This is the visible housing of a surface-mounted gate lock. It holds the works and guides the bolts. Datum: its centre on the mounting plane, z upward, x toward the bolts.
- Ends at x = ±50; the works need 27.5 mm of height inside.
- On top at (0, 0): a cylinder of 31.5 mm, held by M4 screws at (±8, 8). Its 16.5 mm hub passes through at (0, -6.5). A cover round it has 3 mm studs at (±22, 0).
- Front end: a latch 19 wide and 18 high at y = -23, and 12 mm bars at y = 7.5 and 23.5, all at z = 14. A 2 mm guide plate is welded inside and carries the latch.
- Rear end: a 5 mm rod at y = -23, z = 14.
- M3 socket screws (head 5.5 mm) at (-41, ±36), on pillars that must take their clamp.
- 1000 N across the bolts, 4 mm in front.
- Rain and dust; 60,000 a year.

A one-piece shell has no corner seams to weld or to let water in, and 60,000 a year pays for the tools. So the case is deep drawn from 1.5 mm DC01, a steel made for drawing. Plan corners of 9 mm and a top edge of 5 mm let the sheet flow.

The long sides bow out to 96.4 mm. A band along the top, raised 0.8 mm, carries the cylinder.

All holes are pierced after drawing, which would otherwise stretch them. The latch window is 19.7 x 18.7 mm, 0.35 mm clear all round, so the welded guide plate, not the thin edge, takes the load when the latch holds the gate. The bar holes are 12.6 mm and the rod's hole 5.4 mm.

The rim is trimmed 0.1 mm short of the mounting plane. The pillars then meet their seat first and take the screws' clamp, and the shell is not squeezed.

The model, in CadQuery:

```python
"""Case."""

from math import hypot, radians, tan
import cadquery as cq

SHEET = 1.5
FLOAT, SLIP = 0.2, 0.1  # play between sliding plates; of a spigot in its hole
CLEAR = {2.5: 2.7, 4: 4.3}
CASE_L, CASE_H, CORNER_R, EDGE_R = 100, 29, 9, 5
END_W, BOW_W, BOW_R = 87, 103, 260  # each long side is an arc between two tangents that meet at BOW_W
BAND_W, BAND_H = 32, 0.8
MOUNT_HOLES, MOUNT_D = [(-41, 36), (-41, -36)], 6.2  # wells for the heads of the two M3 mounting screws
END_X = CASE_L / 2
WALL_X = CASE_L / 2 - SHEET
STUDS = [(22, 0), (-22, 0)]
STUD_D = 3
PLUG_Y = -6.5
CYL_SCREWS = [(8, 8), (-8, 8)]
HUB_D = 16.5
LATCH_Y = -23
LATCH_Z = 14
LATCH_W = 19
LATCH_H = 18
LATCH_PLAY = 0.35
ROD_D = 5
ROD_HOLE = ROD_D + 2 * FLOAT
BOLT_Z = LATCH_Z
BARS_Y = (7.5, 23.5)
BAR_D = 12
BAR_PLAY = 0.3
CYLINDER_HOLES = [(HUB_D + 0.5, [(0, PLUG_Y)]), (CLEAR[4], CYL_SCREWS)]
FACE_HOLES = [*CYLINDER_HOLES, (STUD_D + 2 * FLOAT, STUDS), (MOUNT_D, MOUNT_HOLES)]
BAR_HOLE, BAR_HOLES = BAR_D + 2 * BAR_PLAY, [(y, BOLT_Z) for y in BARS_Y]


def case_outline(inset):
    """The case in plan, inset all round."""
    slope = (BOW_W - END_W) / CASE_L
    x, bow = END_X - inset, BOW_W / 2 - inset * hypot(1, slope)
    end = bow - slope * x
    return (
        cq.Sketch()
        .polygon([(-x, -end), (0, -bow), (x, -end), (x, end), (0, bow), (-x, end), (-x, -end)])
        .vertices("<Y or >Y")
        .fillet(BOW_R - inset)
        .reset()
        .vertices("<X or >X")
        .fillet(CORNER_R - inset)
        .reset()
    )


def case_form(inset, depth):
    """The drawn shape with its raised band, inset from the outside, down to depth below the rim."""
    top, half = CASE_H - inset, BAND_W / 2 - inset * tan(radians(45 / 2))
    form = (
        cq.Workplane("XY", origin=(0, 0, -depth))
        .placeSketch(case_outline(inset))
        .extrude(top + depth)
        .faces(">Z")
        .edges()
        .fillet(EDGE_R - inset)
    )
    band_ends = (
        cq.Workplane("XY")
        .box(CASE_L - 2 * inset, 2 * BAND_W, 2 * (top + BAND_H))
        .edges("|Y")
        .fillet(EDGE_R - inset)
    )
    band = (
        cq.Workplane("YZ")
        .polyline([(-half, -depth), (half, -depth), (half, top), (half - BAND_H, top + BAND_H), (BAND_H - half, top + BAND_H), (-half, top)])
        .close()
        .extrude(END_X, both=True)
        .intersect(band_ends)
    )
    return form.union(band)


case = case_form(0, -SLIP)  # the rim is trimmed short, so that the pillars take the screws' clamp
case = case.cut(case_form(SHEET, 1))

for d, places in FACE_HOLES:
    case = case.cut(cq.Workplane("XY").pushPoints(places).circle(d / 2).extrude(2 * CASE_H))

latch_window = (
    cq.Workplane("YZ", origin=(WALL_X, LATCH_Y, LATCH_Z))
    .rect(LATCH_W + 2 * LATCH_PLAY, LATCH_H + 2 * LATCH_PLAY)
    .extrude(SHEET)
    .edges("|X")
    .fillet(0.8)
)
bar_holes = cq.Workplane("YZ", origin=(WALL_X, 0, 0)).pushPoints(BAR_HOLES).circle(BAR_HOLE / 2).extrude(SHEET)
rod_hole = cq.Workplane("YZ", origin=(-END_X, LATCH_Y, LATCH_Z)).circle(ROD_HOLE / 2).extrude(SHEET)

result = case.cut(latch_window).cut(bar_holes).cut(rod_hole)
```
